Eight flat contact bars share one centre conductor in a coaxial switch to 18 GHz, and this part carries the signal from them to an SMA plug whose pin is 0.902 to 0.94 mm thick. Measured from the inner end of its insulating sleeve (bore 1.3, length 11.37, SMA reference plane at the far end, contact 1.27 outside), the bars land 1.6 mm above, each with a tip 0.2 wide that stops 1.0 from the axis and presses with 0.28 N; the grounded bore round the stem there is 3.7. The sleeve has a 1.4 mm cross hole centred 1.55 below the datum, open for a poured resin, and the conductor must resist 27 N along its axis either way; 300 are needed a year.

One turned piece from socket to contact face avoids a joint in the line. Phosphor bronze gives springy socket fingers, and gold plating keeps light contacts clean.

The head is 2.6 across and 0.3 thick. Its radius of 1.3 puts 0.3 mm of each tip on it; a larger head would add capacitance where eight lines meet. The 1.4 stem below it is about 58 ohm in its bore, which offsets part of that capacitance.

In line with the cross hole the 1.27 shank is necked to 0.9 for 0.8 mm. Resin fills the neck and holds the post: 27 N on 0.63 mm² of shoulder is 43 MPa. The stem's own shoulder overlaps the sleeve by only 0.05, so it locates but does not retain.

The socket is bored 0.95, which clears the thickest pin, 2.8 deep. One 0.4 slit, 2.6 long, leaves two fingers 0.16 thick, which are closed slightly to grip.

The part in CadQuery (millimetres):

```python
"""Common post."""

from math import radians, tan
import cadquery as cq

DRILL_POINT = 118
DECK_Z = 8
STROKE = 0.5
REED_T = 0.5
CHANNEL_H = REED_T + 2 * STROKE
FLOOR_Z = DECK_Z - CHANNEL_H
CONTACT_Z = FLOOR_Z + STROKE
SMA_OUT = 7.9
SMA_PLANE = 1.93
SMA_PIN_D = 1.27
SMA_SOCKET_D, SMA_SOCKET_L = 0.95, 2.8  # clears the plug's pin of 0.902 to 0.94; the closed fingers grip it
SMA_SLIT_W, SMA_SLIT_L = 0.4, 2.6  # a stock slitting saw's width
EPOXY_Z = 3.85
SMA_NECK_D, SMA_NECK_L = 0.9, 0.8  # just long enough to offset the resin's capacitance
SEAT_Z = 5.4
INSULATOR_L = SEAT_Z + SMA_OUT - SMA_PLANE
PORT_POST_L = CONTACT_Z - SEAT_Z
COMMON_POST_D, COMMON_HEAD_D, COMMON_HEAD_T = 1.4, 2.6, 0.3  # a small head keeps the junction matched to 18 GHz


def point_length(d):
    return d / 2 / tan(radians(DRILL_POINT / 2))


def drilled(d, depth):
    """A blind hole with the drill's point, up from the origin."""
    return (
        cq.Workplane("XZ")
        .polyline([(0, 0), (d / 2, 0), (d / 2, depth), (0, depth + point_length(d))])
        .close()
        .revolve(360, (0, 0), (0, 1))
    )


d = COMMON_POST_D
head_d = COMMON_HEAD_D

neck = (
    cq.Workplane("XY", origin=(0, 0, EPOXY_Z - SEAT_Z - SMA_NECK_L / 2))
    .circle(SMA_PIN_D)
    .circle(SMA_NECK_D / 2)
    .extrude(SMA_NECK_L)
)
slit = cq.Workplane("XY").box(
    SMA_SLIT_W, 2 * SMA_PIN_D, SMA_SLIT_L, centered=(True, True, False)
)

post = (
    cq.Workplane("XY")
    .circle(SMA_PIN_D / 2)
    .extrude(-INSULATOR_L)
    .cut(neck)
    .union(cq.Workplane("XY").circle(d / 2).extrude(PORT_POST_L))
    .union(
        cq.Workplane("XY", origin=(0, 0, PORT_POST_L))
        .circle(head_d / 2)
        .extrude(-COMMON_HEAD_T)
    )
    .cut(drilled(SMA_SOCKET_D, SMA_SOCKET_L).translate((0, 0, -INSULATOR_L)))
    .cut(slit.translate((0, 0, -INSULATOR_L)))
)

result = post
```
